This cover closes a robot wrist's gear case and holds its shaft seal. Heights count from the joint face, positions from the tool axis.

The joint's outline runs round R58 at the tool axis, R38 at the pinion's, 75 mm off at −96°, and R13 at (−44, 18), (−45, 0) and (−44, −38). Six M3 threads: R52.5 at −5°, 55°, 115° and 160°, (−46, −39) and (31, −50). Two 3 mm pins stand up to 5 mm out of the joint at R52.5: a round dowel at 25° and a diamond pin at 200°.

A 92 mm wheel ends 2 mm below the joint. The pinion's hub rises 2 mm above it at 52 mm across, and its screw and washer 8 mm at 25 mm. The flange's 60 mm neck passes out; seal it with a 60 × 74 × 6 ring. From 20 mm up, a 112 mm disc turns. At 25° the front needs a 6 × 3 mm slot for the zeroing key.

Spatter and dust; 1,200 a year.

The seal must sit true to a shaft that the cover doesn't carry, so the pin holes, the joint face and the seal seat have to agree. I machine all three in one set-up.

The body is A356, gravity die cast, because the outline and the pinion's pocket then come free of milling and the volume carries a simple die. The sides have 2° of draft and the front edge a 3 mm radius.

The cover is 19 mm high, 1 mm short of the turning disc. The wheel's room is bored to 97 mm, 10 mm deep. Above it is the 74 H7 seat, 6.5 mm deep for the 6 mm seal. A 2.5 mm lip with a 62 mm eye stays in front and leaves 1 mm round the neck. Over the pinion a cast pocket goes 13 mm up, 5 mm more than its screw needs. The M3 heads bear 14 mm above the joint, so they stay below the front.

CAD program (CadQuery, mm):

```python
"""J6 gear cover. The tool axis is x, which points out to the tool; the joint face lies at x = 198, and positions are (y, z)."""

import math
import cadquery as cq


def polar(radius, angle, centre=(0, 0)):
    return centre[0] + radius * math.cos(math.radians(angle)), centre[1] + radius * math.sin(math.radians(angle))


STOCK = 3
LEAD_IN = 0.5
NOTCH = (6, 3)  # wide and deep, for the zeroing key
J6_MODULE = 1
J6_WHEEL_TEETH = 90
J6_PINION_TEETH = 60
J6_SEAL = (60, 74, 6)
RING_JOINT = 198
RING_FRONT = 217
J6_SLANT = -96
J6_NOTCH = (51, 62, 25)
CAN_AT = polar((J6_WHEEL_TEETH + J6_PINION_TEETH) * J6_MODULE / 2, J6_SLANT)
GEAR_CASE = [(0, 0, 58), (-44, 18, 13), (-45, 0, 13), (-44, -38, 13), (*CAN_AT, 38)]
J6_ROOM = 97
SEAL_SEAT = (208, 214.5)
J6_COVER_SCREWS = [polar(52.5, a) for a in (-5, 55, 115, 160)] + [(-46, -39), (31, -50)]
J6_DOWELS = [polar(52.5, a) for a in (25, 200)]


def seat(level, u=0, v=0):
    """A workplane across the tool axis, with its origin at (u, v)."""
    return cq.Workplane("YZ", origin=(level, u, v))


def hull(plane, circles):
    """A band drawn anticlockwise round circles (u, v, radius)."""
    normals = [
        math.degrees(math.atan2(b[1] - a[1], b[0] - a[0]) - math.acos((a[2] - b[2]) / math.dist(a[:2], b[:2])))
        for a, b in zip(circles, circles[1:] + circles[:1])
    ]
    for k, c in enumerate(circles):
        turn = (normals[k] - normals[k - 1]) % 360
        start, middle, end = [polar(c[2], normals[k - 1] + turn * f, c) for f in (0, 0.5, 1)]
        plane = plane.lineTo(*start) if k else plane.moveTo(*start)
        plane = plane.threePointArc(middle, end)
    return plane.close()


def j6_cover_skin():
    case = hull(seat(RING_JOINT - STOCK), GEAR_CASE).extrude(RING_FRONT - RING_JOINT + STOCK, taper=2)
    case = case.faces(">X").edges().fillet(3)
    can = seat(RING_JOINT - STOCK, *CAN_AT).circle(30).extrude(RING_FRONT - 6 - RING_JOINT + STOCK, taper=3)
    return case.cut(can.faces(">X").edges().fillet(3))


def make_j6_gear_cover():
    # joint face
    p = j6_cover_skin().copyWorkplane(seat(RING_JOINT)).rect(300, 300).cutBlind(-8)

    # gear room, seal seat with its lead-in, and front opening
    room, seal = J6_ROOM / 2, J6_SEAL[1] / 2
    bores = (
        cq.Workplane("XY")
        .polyline([
            (RING_JOINT, 0), (RING_JOINT, room), (SEAL_SEAT[0], room),
            (SEAL_SEAT[0], seal + LEAD_IN), (SEAL_SEAT[0] + LEAD_IN, seal), (SEAL_SEAT[1], seal),
            (SEAL_SEAT[1], 31), (RING_FRONT + 1, 31), (RING_FRONT + 1, 0),
        ])
        .close()
        .revolve(360, (0, 0), (1, 0))
    )
    p = p.cut(bores)

    # reamed dowel holes
    core = 1.4
    dowel = (
        cq.Workplane("XY")
        .polyline([
            (RING_JOINT, 0), (RING_JOINT, 1.5), (RING_JOINT + 6, 1.5), (RING_JOINT + 6, core),
            (RING_JOINT + 7, core), (RING_JOINT + 7 + core / math.tan(math.radians(70)), 0),
        ])
        .close()
        .revolve(360, (0, 0), (1, 0))
    )
    for y, z in J6_DOWELS:
        p = p.cut(dowel.translate((0, y, z)))

    # cover screws, counterbored down to x = 212
    p = p.copyWorkplane(seat(RING_FRONT + 1)).pushPoints(J6_COVER_SCREWS).cboreHole(3.4, 6.5, RING_FRONT + 1 - 212)

    # With the axis at its zero, one flat key enters the slots of both links.
    inner, outer, angle = J6_NOTCH
    notch = (
        seat(RING_FRONT - NOTCH[1])
        .pushPoints([polar((inner + outer) / 2, angle)])
        .slot2D(outer - inner + NOTCH[0], NOTCH[0], angle)
        .extrude(NOTCH[1] + 1)
    )
    return p.cut(notch)


result = make_j6_gear_cover()
```
